The holding brake of a servo motor grips a thin steel disc, and this hub passes the disc's torque to the shaft while letting it slide.

Take the shaft's shoulder as zero. The hub seats on 17.02 mm and must end at 16, where a circlip groove begins. The shaft has a 5 × 5 × 14 key whose top stands 10.5 mm from the axis. The disc's carrier is 2 mm thick and runs about 12 to 14 mm from the shoulder. Its internal spline has 18 teeth of module 1.5 with straight 30 degree flanks. It measures 25.5 mm across the tips and 29.2 across the roots, and is cut 0.15 mm wide.

Torque is 10.2 N m, held at standstill in dry, dusty air. During assembly the brake's magnet, with a 30 mm bore, passes over the fitted hub. We need 12,000 a year.

With one constant section and 18 teeth, this is a natural piece for pressing and sintering: the die forms the spline, and nothing has to be cut on it afterwards. The disc's 0.15 mm of play takes up the spread of unfinished teeth. Only bore and keyway are sized, since they must fit the shaft.

The teeth run from 25 to 28.5 mm, so the hub passes the 30 mm bore with 0.75 a side. At the pitch radius 10.2 N m is 756 N. Over 18 flanks of 2 × 1.5 mm that is 14 MPa, low for sintered steel even if only a few teeth carry it.

The keyway's roof is 10.8 mm from the axis, 0.3 above the key. I put a tooth over it, which leaves 3.4 mm of metal above its middle, where a gap would leave 1.7. But the keyway's corners then lie under the gaps beside that tooth, with only 1.4 mm of metal. A gap over the middle puts teeth over the corners and leaves 1.7 mm at the thinnest, so the spline must be turned by half a pitch, 10 degrees, against the keyway before the die is made. The 17 mm bore is a 0.02 mm press fit, and the 16 mm length fills the space from shoulder to circlip.

The part in CadQuery (millimetres):

```python
"""Brake hub, finished: stock, which a blank has on each side of bore and keyway, is 0."""

from math import cos, degrees, pi, radians, sin, tan
import cadquery as cq

HUB_SEAT_D = 17
HUB_L = 16
HUB_KEY = (5, 14)
HUB_KEY_TOP = 10.8
SPLINE_TEETH = 18
SPLINE_MODULE = 1.5
SPLINE_ANGLE = 30
HUB_SPLINE = (25, 28.5)


def polar(r, angle):
    return r * cos(radians(angle)), r * sin(radians(angle))


def spline_outline(least, greatest, play=0):
    """Corners of a spline with straight flanks; play widens each tooth. A tooth lies over the keyway."""
    pitch_r, slope = SPLINE_TEETH * SPLINE_MODULE / 2, tan(radians(SPLINE_ANGLE))
    half_tooth = lambda r: degrees((pi * SPLINE_MODULE / 4 + play / 2 - (r - pitch_r) * slope) / r)
    tooth = [(least / 2, -1), (greatest / 2, -1), (greatest / 2, 1), (least / 2, 1)]
    return [polar(r, 360 * (k + 0.5) / SPLINE_TEETH + side * half_tooth(r)) for k in range(SPLINE_TEETH) for r, side in tooth]


stock = 0

keyway = cq.Workplane("XY").box(HUB_KEY[0] - 2 * stock, HUB_KEY_TOP, HUB_L, centered=(True, False, False))

hub = (
    cq.Workplane("XY")
    .polyline(spline_outline(*HUB_SPLINE))
    .close()
    .moveTo(0, 0)
    .circle(HUB_SEAT_D / 2 - stock)
    .extrude(HUB_L)
    .cut(keyway)
)

result = hub
```
